- This piece edges the top or bottom of a long glass wall in a small plant case. It hides the cut edge and holds the pane without glue.
- Datum: the lower left corner of the wall's outline, 233 mm long and 149 mm high.
- Pane: 2 mm float glass, its edges 1.0 mm inside the outline.
- At both ends it meets an upright edging of the same section at 90°, joined with the glass in place.
- Across the wall, measured from the glass's middle plane: a plastic rim 3.35 mm inside, and a steel hem 3.45 mm outside. A 1.2 mm wire must also pass on the outside.
- Loads: the bottom piece stands on ribs 40 mm apart and shares the house's 10 N. The top one takes under 1 N from a lid prop.
- The pane must not rattle. Damp inside; heat near the glass must stay local.
- 80,000 a year.

The pane has to be gripped, covered and locked in by metal alone. I use 0.5 mm half-hard C260 brass strip: it springs, solders with an iron and does not rust. The mitres are punched flat, then the strip is roll formed to a U and cut off.

The section is 3.3 mm thick, which leaves room for the wire outside. At 3.5 mm deep, it covers 2.5 mm of glass. The slot is 2.3 mm wide at the root, so only the lips touch the pane's faces. Both legs lean in by 4° and close the lips to 1.96 mm, which pinches 2 mm glass.

The legs are mitred at 45°. The back is cut square, 0.5 mm short of each corner, so that it meets the upright's back edge to edge. That makes the piece 232 mm long.

The model, in CadQuery:

```python
"""Long channel."""

from math import cos, radians, sin, tan
import cadquery as cq

GLASS = 2
GLASS_PLAY = 0.3
TOE = 4  # degrees: the legs lean in and pinch the glass; where it runs thin, their lips are rubbed down on it
STRIP = 0.5  # half-hard brass; thickness and inside radius
FACE = 3.5
THICK = GLASS + GLASS_PLAY + 2 * STRIP
CORNER = 2 * STRIP  # outside radius
FLAT = THICK / 2 - CORNER  # half of the flat on the channel's back
LEG = FACE - CORNER * (1 + sin(radians(TOE)))  # the straight of each leg
HOUSE_L = 233
LONG_CHANNEL = (HOUSE_L, 45, 45)
length, start, end = LONG_CHANNEL


def bend(radius, turn):
    """Point on the corner's bend, turn degrees on from the back."""
    return (CORNER - radius * cos(radians(turn)), FLAT + radius * sin(radians(turn)))


bar = (
    cq.Workplane("YZ")
    .moveTo(0, 0)
    .lineTo(0, FLAT)
    .threePointArc(bend(CORNER, 45), bend(CORNER, 90 + TOE))
    .polarLine(LEG, -TOE)
    .polarLine(STRIP, -90 - TOE)
    .lineTo(*bend(STRIP, 90 + TOE))
    .threePointArc(bend(STRIP, 45), bend(STRIP, 0))
    .lineTo(STRIP, 0)
    .close()
    .extrude(length)
    .mirror("XY", union=True)
)

depths = [(STRIP, 0), (STRIP, STRIP), (FACE, FACE)]
mitres = (
    cq.Workplane("XY")
    .polyline(
        [(length - d / tan(radians(end)), y) for d, y in depths]
        + [(d / tan(radians(start)), y) for d, y in reversed(depths)]
    )
    .close()
    .extrude(THICK, both=True)
)

result = bar.intersect(mitres)
```
